Torque from a hobby servo has to reach a turning deck that rests on its own bearing, so this coupling may carry no weight and must let the deck settle freely. Take the deck's underside as datum. The deck is 1.9 mm thick, with an 8 mm reamed hole on the axis, and four M3 screws on a 14 mm circle come down 4.2 mm below it. The servo's 25-tooth spline, 5.9 mm over the tips and 5.4 mm at the root, ends 3.0 mm below the datum. Its 13 mm collar begins 6.46 mm below. Stall torque is 1.5 N m, and lash should stay under 0.2°. The camera is used indoors; 2,000 are made a year.

The coupling must slide along the shaft and still centre the deck. I turn it from 6061-T6 bar, with pilot and bore cut in one chucking so that they share an axis. The pilot is 7.96 mm in the 8 mm hole and 1.5 mm high, so it stays within the deck's thickness.

The hub reaches 5.8 mm down. That leaves 0.66 mm above the collar and overlaps the spline by 2.8 mm, of which 0.6 mm is lead-in. Stall puts 1,500 / 2.83 = 530 N on the teeth, or about 39 MPa of flank pressure if all 25 share it.

The spline is broached right through, with 0.005 mm of radial play. That slides when greased and costs about 0.17° of lash. There is no centre screw, as one would tie the deck's height to the servo. The 20 mm disc is 3 mm thick and tapped M3 right through for the four screws.

The part in build123d (millimetres):

```python
"""Pan horn."""

from math import cos, radians, sin
from build123d import *

M3 = 3
SPLINE_D = 5.9
SPLINE_ROOT = 5.4
SPLINE_TEETH = 25
HORN_D = 20
HORN_T = 3
HORN_HUB = 9
HORN_CHAMFER = 0.3
PAN_HORN_H = 5.8  # its hub ends 0.66 above the servo's collar and holds 2.8 of the spline
SPLINE_PLAY = 0.005  # the pan horn slides on its greased spline, with under 0.2 degrees of lash
PILOT_PLAY = 0.04
PILOT_H = 1.5
HUB_D, HUB_R = 8, 7  # the usual servo hub: a centre hole, and four holes on a 14 circle
UP, DOWN = (Align.CENTER, Align.CENTER, Align.MIN), (Align.CENTER, Align.CENTER, Align.MAX)


def polar(r, angle):
    return r * cos(radians(angle)), r * sin(radians(angle))


def circle_of(r, count=4, start=0):
    return [polar(r, start + 360 * k / count) for k in range(count)]


def spline_points(play=0.0):
    """Outline of the 25-tooth servo spline."""
    step = 360 / SPLINE_TEETH
    return [polar(d / 2 + play, step * (k + part)) for k in range(SPLINE_TEETH)
            for d, part in ((SPLINE_ROOT, -0.4), (SPLINE_D, -0.1), (SPLINE_D, 0.1), (SPLINE_ROOT, 0.4))]


def horn_blank(height):
    """Disc and hub, with the spline's lead-in and four M3 holes; z = 0 on the face that lies against the deck's underside."""
    with BuildPart() as blank:
        Cylinder(HORN_D / 2, HORN_T, align=DOWN)
        Cylinder(HORN_HUB / 2, height, align=DOWN)
        rims = blank.edges().filter_by(GeomType.CIRCLE)
        chamfer([e for e in rims if e.radius > HORN_HUB or e.center().Z < -HORN_T - 1], HORN_CHAMFER)
        with Locations((0, 0, -height)):
            Cone(SPLINE_ROOT / 2 + 2 * HORN_CHAMFER, SPLINE_ROOT / 2, 2 * HORN_CHAMFER, align=UP, mode=Mode.SUBTRACT)
        with Locations(*circle_of(HUB_R)):
            Hole(M3 / 2)
    return blank.part


blank = horn_blank(PAN_HORN_H)
with BuildPart() as horn:
    add(blank)
    Cylinder((HUB_D - PILOT_PLAY) / 2, PILOT_H, align=UP)
    chamfer(horn.edges().group_by(Axis.Z)[-1], HORN_CHAMFER)
    with BuildSketch(Plane.XY.offset(PILOT_H)):
        Polygon(*spline_points(SPLINE_PLAY), align=None)
    extrude(amount=-PILOT_H - PAN_HORN_H, mode=Mode.SUBTRACT)

result = horn.part
```
